- Takes the pull on a motor stage's cable, up to 30 N along the cable, so that none reaches an electrical joint.
- Datums: line of the fixing threads (y, positive toward the motor's rear), mounting face (z); mm.
- Fixing: a flat side face with M2.5 threads at y0, z16 and z23.
- The cable's boot, 9 across, lies against the support's outer side, centred on z6, from y3.8 to y33.8.
- Two ties, 2.5 wide, go round boot and support, and must not slide along it.
- The motor's plug starts at y24.7; stay short of it.
- Nothing may touch the plate at z0.
- Indoor use, 600 a year.

The cable lies lower and further back than the threads, so the support is a cranked strip: down from the screws, then at 45 degrees to a straight leg at the cable's height.

I laser-cut it from 3 mm 5052-H32 plate, drill its two 2.9 holes and anodise it black. 

The strip is 6 wide. A 30 N pull acts 10 below the lower screw, giving 300 N mm. Across the drilled section, with a modulus of about 16 mm³, that is 19 MPa. Offset by 6, the pull also bends the notched leg sideways: 180 / 7.5 = 24 MPa. Both are low. The crank is rounded to an inside radius of 3.

Two pairs of notches, 3.5 long and 0.5 deep, stop the ties from sliding. They are centred at y 9.8 and 15.3, both on the boot. The rounded end is at y 22.8, short of the motor's plug, and the leg's lower edge is 3 above the plate.

CAD program (CadQuery, mm):

```python
"""Cable support, drawn flat: x is -40.25 minus the brief's y, y is the brief's z, and z = 0 is the outer side, where the boot lies."""

import math

import cadquery as cq

CLEAR = {2: 2.2, 2.5: 2.9, 3: 3.4, 4: 4.5}


def grid(dx, dy, nx=2, ny=2, x=0, y=0):
    return [(x + dx * (i - (nx - 1) / 2), y + dy * (j - (ny - 1) / 2)) for i in range(nx) for j in range(ny)]


PLATE_Y = -38
MOTOR_Y = -42.5
STAY_T = 3
STAY_W = 6
STAY_END = -60
STAY_Y, KNEE_Z, CABLE_Z = (PLATE_Y + MOTOR_Y) / 2, 12, 6
STAY_SCREWS = grid(0, 7, 1, 2, STAY_Y, 19.5)
TIE_Y = (-50, -55.5)
TIE_W = 2.5
TIE_NOTCH = 0.5


def span(size, centre=0):
    return centre - size / 2, centre + size / 2


# The strip's outline, with sharp corners at its two 45 degree bends
left, right = span(STAY_W, STAY_Y)
low, high = span(STAY_W, CABLE_Z)
top = STAY_SCREWS[1][1]
bend_y = STAY_Y - (KNEE_Z - CABLE_Z)
miter = STAY_W / 2 * math.tan(math.radians(22.5))
outer = [(right, KNEE_Z - miter), (bend_y + miter, low)]
inner = [(bend_y - miter, high), (left, KNEE_Z + miter)]

stay = (
    cq.Workplane("XY")
    .moveTo(right, top)
    .lineTo(*outer[0])
    .lineTo(*outer[1])
    .lineTo(STAY_END, low)
    .threePointArc((STAY_END - STAY_W / 2, CABLE_Z), (STAY_END, high))
    .lineTo(*inner[0])
    .lineTo(*inner[1])
    .lineTo(left, top)
    .threePointArc((STAY_Y, top + STAY_W / 2), (right, top))
    .close()
    .extrude(STAY_T)
)

# Bends, with a radius of STAY_W along the middle of the strip
for corners, radius in ((outer, STAY_W * 1.5), (inner, STAY_W / 2)):
    for y, z in corners:
        stay = stay.edges("|Z").edges(cq.selectors.NearestToPointSelector((y, z, STAY_T / 2))).fillet(radius)

# Cable tie notches
notches = (
    cq.Workplane("XY")
    .pushPoints([(y, z) for y in TIE_Y for z in span(STAY_W, CABLE_Z)])
    .rect(TIE_W + 1, 2 * TIE_NOTCH)
    .extrude(STAY_T)
)
stay = stay.cut(notches)

# Screw holes
screw_holes = cq.Workplane("XY").pushPoints(STAY_SCREWS).circle(CLEAR[2.5] / 2).extrude(STAY_T)
stay = stay.cut(screw_holes)

result = stay
```
